A curved shutter swings under a powder trough to open and close its outlet. One end is carried by an arm; you design the piece that carries the other end and lets it turn about the drive axle. Quantity: 1,500 a year.

All sizes are from the axle's axis. The shutter is 2 mm sheet with an inner radius of 54.2 mm, spans 72° centred straight below the axle, and is welded to your piece's inner face. The pivot is a bought flanged nylon bush, 19.10 mm outside for a 19.05 mm seat, 6.4 mm long with a 3.2 mm flange, pressed in from outside.

The inner face stands 4.2 mm off the hopper and must squeeze a felt washer of 32 mm diameter glued there. A fixed flange stands 7.8 mm outside that inner face. The piece swings 33° in all. If the gate jams, the bush takes about 450 N across the axle. Dusty and damp.

Only 7.8 mm is free between inner face and flange, and the bush's flange takes 3.2 mm of it. That calls for a flat plate. At 3 mm thick it takes nearly all of the bush's 3.2 mm body and leaves 1.6 mm free.

The shape is a fan with a round hub. The fan spans 82° and reaches 60 mm radius, so it stands nearly 4 mm beyond the shutter's outer face and 5° past each end, a ledge for the weld.

The hub's 17 mm radius covers the 32 mm felt washer completely and leaves 7.5 mm of steel round the bush. Where fan meets hub the plate is still 22 mm wide; 450 N at about 17 mm gives some 30 MPa there.

It is laser cut from DC01. Welding pulls the seat and powder coat would close it, so I ream it to 19.05 mm after welding, in line with the arm's, and mask it.

The part in CadQuery (millimetres):

```python
"""Gate ear."""

from math import cos, radians, sin
import cadquery as cq

FLAT = 3
BUSH_D = 19.05
SHUTTER_SPAN = 72
EAR_R = 60
EAR_HUB_R = 17


def polar(r, angle):
    return r * cos(radians(angle)), r * sin(radians(angle))


start = 265 - SHUTTER_SPAN / 2
end = 275 + SHUTTER_SPAN / 2

ear = (
    cq.Workplane("XY")
    .moveTo(*polar(EAR_HUB_R, start))
    .lineTo(*polar(EAR_R, start))
    .threePointArc((0, -EAR_R), polar(EAR_R, end))
    .lineTo(*polar(EAR_HUB_R, end))
    .threePointArc((0, EAR_HUB_R), polar(EAR_HUB_R, start))
    .close()
    .extrude(FLAT)
    .edges("|Z")
    .fillet(3)
    .faces(">Z")
    .workplane(origin=(0, 0, 0))
    .hole(BUSH_D)
)

result = ear
```
